- Base for one end of the lift in a driverless pallet carrier; 300 a year.
- Datum: vehicle's middle, x across, y lengthwise; z = 0 is the seat, 35 above the floor.
- Two screw jacks, spindles at (±180, 580), feet 98 x 104 centred at y = 584. Each has M8 screws at x ±36, y -36 and +45 from its spindle, and 6 mm dowels at x 0, same y.
- One bevel gearbox at (0, 612): M5 at (±48, ±21.5), 6 mm dowels at (±48, 0).
- Couplings between them accept 0.25 mm of offset. Seats at both vehicle ends must be level within 0.05.
- It joins a steel cross member, 430 wide low down, at y = 517 and the end wall at y = 676.
- Each jack presses down with up to 6.5 kN.
- Room: x within ±235, underside at least 20 above the floor. Beside the cross member, caster wheels swing round (±312, 480) at the bed's height and sweep a radius of 99.
- Splashed from below; water must drain.

Welding would pull a finished seat out of level, so the bed is laser-cut from 12 mm S355, welded into the frame, and only then milled 2 mm deep between y = 526 and 652. That leaves 10 mm under the gearboxes.

Across the 159 mm span, 6.5 kN spread over a foot 104 long gives 174 N m. In a strip as wide as the jack that is about 105 MPa, well inside S355.

Threads and dowel holes are also made after welding, so the three gearboxes line up within what the couplings accept. The M8 threads get the full 10 mm. Their lower mouths are chamfered 0.3 mm where drills and taps break through.

Four 9 mm holes along y = 663 clamp the plate in the welding jig and on the mill, and later drain the strip along the end wall. The milled seat lies 2 mm lower and drains over its open sides. The inner corners taper from 456 to 430 mm, to meet the cross member and to let the caster wheels swing past, some 2.5 mm clear. Square corners would foul them by 7 mm.

CAD program (CadQuery, mm):

```python
"""Jack bed. Both beds are faced in one setting of the welded frame, flat and level within 0.05; dowels put each end's three gearboxes in line."""

import cadquery as cq

CORE_Y = 681
EDGE_BREAK = 0.3  # the plate is brushed on both faces before it is welded in
COLUMN_X = 180
COLUMN_Y = 580
JACK_HOLES = [(i * 36, y) for i in (1, -1) for y in (-36, 45)]
DOWEL = (6, 16)
JACK_DOWELS = [(0, -36), (0, 45)]
BEVEL_DOWELS = [(48, 0), (-48, 0)]
WORM_Y = 32
BEVEL_HOLES = [(i * 48, j * 21.5) for i in (1, -1) for j in (1, -1)]
CASTER_Y = 480
WALL = 5
WEB_X = 215
MEMBER_GAP = 64
BED_Y = CASTER_Y + MEMBER_GAP / 2 + WALL
BED_X, BED_T, BED_PLATE, BED_SEAT = 228, 10, 12, (526, 652)  # the seat between these y is milled from the plate after welding
BED_CLAMPS = [(x, 663) for x in (-195, -65, 65, 195)]  # holes that hold it in the welding jig and on the mill, and then drain the well
CLEAR = {3: 3.4, 4: 4.5, 5: 5.5, 6: 6.6, 8: 9, 10: 11}


def mirrored(*corners):
    """The outline whose half at +x is given, from bottom to top."""
    return [*corners, *[(-x, y) for x, y in reversed(corners)]]


def on_bed(jack, bevel):
    """Holes of both jacks and of the bevel gearbox between them."""
    return [(i * COLUMN_X + x, COLUMN_Y + y) for i in (1, -1) for x, y in jack] + [(x, COLUMN_Y + WORM_Y + y) for x, y in bevel]


def bed_plate(edge_break=EDGE_BREAK):
    """The bed as it is welded in; its seat will lie at z = 0."""
    return (
        cq.Workplane("XY", origin=(0, 0, -BED_T))
        .polyline(mirrored((WEB_X, BED_Y), (BED_X, BED_Y + 20), (BED_X, CORE_Y - WALL)))
        .close()
        .extrude(BED_PLATE)
        .faces("<Z or >Z")
        .edges()
        .chamfer(edge_break)
        .copyWorkplane(cq.Workplane("XY", origin=(0, 0, BED_PLATE - BED_T)))
        .pushPoints(BED_CLAMPS)
        .hole(CLEAR[8])
    )


seat = cq.Workplane("XY", origin=(0, BED_SEAT[0], 0)).box(
    2 * BED_X, BED_SEAT[1] - BED_SEAT[0], BED_PLATE - BED_T, centered=(True, False, False)
)

bed = (
    bed_plate()
    .cut(seat)
    .copyWorkplane(cq.Workplane("XY"))
    .pushPoints(on_bed(JACK_HOLES, []))
    .hole(8)
    .copyWorkplane(cq.Workplane("XY"))
    .pushPoints(on_bed([], BEVEL_HOLES))
    .hole(5)
    .copyWorkplane(cq.Workplane("XY"))
    .pushPoints(on_bed(JACK_DOWELS, BEVEL_DOWELS))
    .hole(DOWEL[0])
)
bed = bed.faces("<Z").edges("%CIRCLE").chamfer(EDGE_BREAK)  # where drills and taps break through

result = bed
```
